- Soft tyre for a two-wheeled stunt robot of about 0.5 kg; a child drives it on hard floors and short carpet.
- Datum: the axle and the tyre's mid-plane; mm.
- Rim: 87.6 across, from 15.8 on the robot's side to 15.2 outside. It has 11 ribs along the axle, evenly spaced, 1.7 wide on the robot's side and 1.1 outside, 1.35 high and 29.4 long, centred.
- Floor: 55 below the axle.
- Robot's body: ends 18.6 from the mid-plane.
- Drive: up to 1.4 N at the tread; 0.24 N m when a child twists the wheel.
- Falls: 0.8 m onto a hard floor, often on one wheel.
- No glue; the same tyre fits left and right.
- 600,000 a year.

Grip comes first: 1.4 N of drive on 2.5 N of weight needs friction of about 0.6, which calls for a soft TPE.

For falls the tyre is hollow. It is 110 across and 34 wide, with a wall of 2.5 mm and nearly 9 mm of air over the rim in the middle. It rests on the rim only by two beads.

The beads' bore is 85.4, so they are stretched about 2.6% and hold without glue. Notches in them fit over the ends of the rim's ribs. A twist of 0.24 N m puts only about 5.4 N on all the ribs together.

Eleven chevron grooves, one to each rib, are 1.2 deep and leave 1.3 mm of wall. They run out through the shoulders. Six slides in the mould form the tread. With only two, the grooves near the split would lie across the pull, and steel 1.2 high would drag through a 2.5 mm wall that the core backs. With six, no groove lies more than 30 degrees off the pull, and the soft tread gives the millimetre or so by which the flanks still catch. The soft ring is then stripped off its core, which a hard plastic wouldn't allow.

How far it flattens in a fall is to be tested.

The part in CadQuery (millimetres):

```python
"""Tyre."""

from math import cos, radians, sin, sqrt, tan
import cadquery as cq

PLAY = 0.1
TYRE_R = 55
TYRE_W = 34
CROWN_R, CROWN_SHIFT = 24.3, 0.2  # two arcs, which meet in a faint ridge
TYRE_WALL, BEAD_W = 2.5, 4.2
CHEVRONS, TREAD_DEPTH = 11, 1.2
CHEVRON = [(0, 0), (11.1, -21), (18, -22.5), (18, -26), (11.4, -26), (0, -7.3)]  # half a groove, which runs out through the shoulder: across, degrees from its tip
STRETCH = 1.1  # the tyre's bore is this much under the rim's radius
RIM_R = 43.8
KEY_W, KEY_H, KEY_L = 1.2, 1.5, 29.4  # ribs that drive the tyre


def both(half):
    """The corners of a right half and of its mirror image."""
    return [*half, *[(-x, y) for x, y in half if x][::-1]]


def polar(r, angle):
    return r * cos(radians(angle)), r * sin(radians(angle))


def turned(corners):
    """A solid of revolution: corners (radius, height) about z."""
    return cq.Workplane("XZ").polyline(corners).close().revolve(360, (0, 0, 0), (0, 1, 0))


def around(body):
    """A copy of the body for each chevron."""
    return cq.Workplane().newObject(
        [body.val().rotate((0, 0, 0), (0, 0, 1), 360 * k / CHEVRONS) for k in range(CHEVRONS)]
    )


def tread_radius(x, inset=0):
    return TYRE_R - CROWN_R + sqrt((CROWN_R - inset) ** 2 - (x + CROWN_SHIFT) ** 2)


def crown(inset, half):
    """What lies so far under the tread, as a solid of revolution."""
    top, mid, end = (tread_radius(x, inset) for x in (0, half / 2, half))
    return (
        cq.Workplane("XZ")
        .moveTo(0, -half)
        .lineTo(end, -half)
        .threePointArc((mid, -half / 2), (top, 0))
        .threePointArc((mid, half / 2), (end, half))
        .lineTo(0, half)
        .close()
        .revolve(360, (0, 0, 0), (0, 1, 0))
        .rotate((0, 0, 0), (0, 0, 1), 3)
    )


def rim_keys(play):
    inner, outer = RIM_R - STRETCH - 0.2, RIM_R + KEY_H + play
    key = (
        cq.Workplane()
        .box(outer - inner, KEY_W + 2 * (0.25 + play), KEY_L + 2 * play, centered=(False, True, True))
        .translate((inner, 0, 0))
    )
    return around(key)


def tyre_room():
    half = TYRE_W / 2 - BEAD_W
    bore = RIM_R - STRETCH
    mouth = bore + (TYRE_W - half) * tan(radians(2))
    opening = turned([(0, -TYRE_W), (mouth, -TYRE_W), (bore, -half), (bore, half), (mouth, TYRE_W), (0, TYRE_W)])
    return crown(TYRE_WALL, half).union(opening).union(rim_keys(PLAY))


def chevron():
    """What cuts one groove; its flanks stand square to the tread."""
    middle = CHEVRON[3][1] / 2

    def corner(x, angle, height):
        centre = cq.Vector(*polar(TYRE_R - CROWN_R, angle - middle), 0)
        way = cq.Vector(*polar(tread_radius(abs(x)), angle - middle), x) - centre
        return centre + way * ((height - centre.x) / way.x)

    sections = [
        cq.Wire.makePolygon([corner(x, angle, height) for x, angle in both(CHEVRON)], close=True)
        for height in (TYRE_R - 10.6, TYRE_R + 2)
    ]
    return cq.Workplane(obj=cq.Solid.makeLoft(sections, True)).rotate((0, 0, 0), (0, 0, 1), middle)


flank = TYRE_W / 2 - 0.8  # the side walls lean in toward the beads
groove = chevron().cut(crown(TREAD_DEPTH, TYRE_W / 2 + 2))
tyre = (
    crown(0, TYRE_W / 2 + 1)
    .intersect(turned([(0, -flank), (RIM_R - 1.4, -flank), (TYRE_R + 1, -flank - 2), (TYRE_R + 1, flank + 2), (RIM_R - 1.4, flank), (0, flank)]))
    .edges()
    .filter(lambda e: e.geomType() == "CIRCLE" and RIM_R < e.radius() < TYRE_R - 1)
    .fillet(0.8)
    .cut(around(groove))
    .cut(tyre_room())
)

result = tyre
```
